An open toothed belt lifts a robot's arm. At each end it is gripped between a steel anchor and this part.

Datum: centre of the grip, on the anchor's face.
- Belt: 50 mm wide, 10 mm pitch, 2 mm back lying on the anchor. Teeth are 2.5 mm high and 5.3 mm wide at the root. Seven teeth lie in the grip, the middle one on the datum.
- Anchor: four M4 threads, 50 mm apart along the belt and 58 mm across.
- Pull: 2,130 N peak, rising and falling several times a cycle.
- Room: the anchor's lug starts 37 mm along the belt. A fixed plate passes 35 mm to one side. The arm's wall is 17 mm above the anchor, screw heads included.
- Two per robot, 400 a year.

The plate takes the belt by its teeth, so the belt cannot creep out from under it. Seven grooves at 10 mm pitch share the pull at about 305 N each. The teeth taper and the grooves' walls are upright, so a wall bears near the tooth's root, not over the whole flank. Across the root, 50 × 5.3 mm, the shear is 1.15 MPa.

The belt keeps the plate off the anchor, and the screws have play in their 4.5 mm holes, so it is the screws' grip that passes the pull on to the anchor. Four M4 screws of class 8.8, tightened to 3 N m, press with about 15 kN. At a friction of 0.2 under the belt that holds 3,000 N, 1.4 times the peak, so they must not be left looser.

The belt's polyurethane creeps under that grip, nearly 10 MPa between the teeth, and the screws slacken. Below 10.7 kN the plate shifts at peak pull until the screws bear on their holes; they then bend at every stroke and may break. So leave the clamp tightened for a day, then take out one screw at a time and put it back with threadlocker, to 3 N m. How much grip is left after months of running is still to be tested.

The grooves are square, 5.56 mm wide and 2.7 mm deep. A plain end mill cuts them, and the plate presses on the belt's back between the teeth, not on their tips. They are 54.2 mm long and closed at both ends.

The plate is 70 × 66 mm, which stays 2 mm clear of the lug and of the passing plate. At 8 mm thick it keeps 5.3 mm behind the grooves, and with the belt and 4 mm screw heads it uses 14 of the 17 mm. It is milled from 6061-T6 bar, light because it rides on the arm, then tumbled and anodised.

The model, in FreeCAD:

```python
"""Lift clamp plate.

x runs along the belt, y across it, z away from the anchor. z = 0 is the face that presses on the belt, 2 mm above the datum on the anchor's face.
"""

import FreeCAD as App
import Part
from FreeCAD import Vector

BELT_PITCH = 10
LIFT_CLAMP = (70, 66, 50, 58, 54.2)  # a belt clamp's plate, the pitches of its screws, and the length of its grooves
CLAMP_T = 8
GROOVE_W = 5.556
GROOVE_DEEP = 2.7


def grid(a, b, z=0):
    return [Vector(i * a / 2, j * b / 2, z) for i in (-1, 1) for j in (-1, 1)]


CLEAR = {3: 3.4, 4: 4.5, 5: 5.5, 6: 6.6, 8: 9, 10: 11, 12: 13.5, 20: 22}


def holes(d, length, points):
    return [Part.makeCylinder(d / 2, length, p) for p in points]


def centred(length, width, height, r):
    """A plate centred on the origin, with rounded corners."""
    box = Part.makeBox(length, width, height, Vector(-length / 2, -width / 2, 0))
    corners = [e for e in box.Edges if e.BoundBox.ZLength > height / 2]
    return box.makeFillet(r, corners)


def slot(x, length, width, depth):
    """A round-ended slot along y, from z = 0 up."""
    r = width / 2
    y = length / 2 - r
    a, b = Vector(x + r, -y, 0), Vector(x + r, y, 0)
    c, d = Vector(x - r, y, 0), Vector(x - r, -y, 0)
    wire = Part.Wire([
        Part.LineSegment(a, b).toShape(),
        Part.Arc(b, Vector(x, y + r, 0), c).toShape(),
        Part.LineSegment(c, d).toShape(),
        Part.Arc(d, Vector(x, -y - r, 0), a).toShape(),
    ])
    return Part.Face(wire).extrude(Vector(0, 0, depth))


def grooves_x(l):
    return [(k + 0.5) * BELT_PITCH - l / 2 for k in range(l // BELT_PITCH)]


l, w, along, across, groove = LIFT_CLAMP

plate = centred(l, w, CLAMP_T, 2)
plate = plate.cut([slot(x, groove, GROOVE_W, GROOVE_DEEP) for x in grooves_x(l)])  # square grooves for the belt's teeth
plate = plate.cut(holes(CLEAR[4], CLAMP_T, grid(along, across)))

result = plate.removeSplitter()
Part.show(result)
```
